Under the lowest magnet of a levitated pump, this part carries the two sensors that watch the shaft's end. From the magnet's lower face, which is 86 mm across with a 28 mm bore and four M4 through holes on a 78 mm circle, both sensor tips must stand 2.5 mm up: an M8×1 displacement sensor on the axis, 0.5 mm short of the shaft, and an M5×0.5 magnetic pickup 10.5 mm off the axis, where it counts the flats of a spinning nut. Both sensors are 13 mm long and are set to their gaps at assembly, the magnet's leads come down 24.5 mm from the axis, midway between two of the screw holes, through a 5.2 mm rubber sleeve pressed into this part, a cover's floor lies 19 mm below the magnet, and 400 pumps are built a year.

Each sensor's own thread can set its gap, so the plate simply has two tapped holes. One turn moves the displacement sensor 1 mm and the pickup 0.5 mm; adhesive then locks them.

The plate is 8 mm thick. That gives eight turns of M8×1 and sixteen of M5×0.5, enough to hold the sensors square. Of their 13 mm, 2.5 mm stands above the plate and 2.5 mm remains below to turn them by. Under the plate 11 mm is left, where the leads bend outward.

304 is non-magnetic. A mild steel plate would draw stray flux from the magnet past both sensors and disturb their readings.

The plate is 86 mm across, like the magnet, and the same four screws clamp both through 4.5 mm holes. A 5 mm hole lets the magnet's leads through.

A laser cuts the disc from plate. The holes are machined afterwards, since two of them are threaded.

The model, in FreeCAD:

```python
"""Sensor plate. Its underside is at z = 0; its top, at z = 8, meets the magnet's lower face."""

import math

import FreeCAD as App
import Part
from FreeCAD import Vector

YOKE_SCREWS = dict(m=4, r=39, n=4, start=45)
CLEAR = {3: 3.7, 4: 4.5, 5: 5.5, 6: 6.6, 8: 9, 10: 11}
YOKE_R = 43
AXIAL_IN = 19
AXIAL_OUT = 30
LEAD_HOLE = 5
LEAD_R = (AXIAL_IN + AXIAL_OUT) / 2
PLATE_T = 8
PICKUP_R = 10.5
AXIAL_SENSOR, SPEED_SENSOR = dict(d=8, pitch=1), dict(d=5, pitch=0.5)


def circle(screws, z=0):
    angles = [math.radians(screws["start"] + k * 360 / screws["n"]) for k in range(screws["n"])]
    return [Vector(screws["r"] * math.cos(a), screws["r"] * math.sin(a), z) for a in angles]


def clear_holes(screws, t):
    return [Part.makeCylinder(CLEAR[screws["m"]] / 2, t, p) for p in circle(screws)]


def make_plate(bore, r, t, screws):
    plate = Part.makeCylinder(r, t)
    return plate.cut([Part.makeCylinder(bore, t)] + clear_holes(screws, t))


part = make_plate(AXIAL_SENSOR["d"] / 2, YOKE_R, PLATE_T, YOKE_SCREWS)
part = part.cut([
    Part.makeCylinder(SPEED_SENSOR["d"] / 2, PLATE_T, Vector(PICKUP_R, 0, 0)),
    Part.makeCylinder(LEAD_HOLE / 2, PLATE_T, Vector(LEAD_R, 0, 0)),
])

result = part
Part.show(result)
```
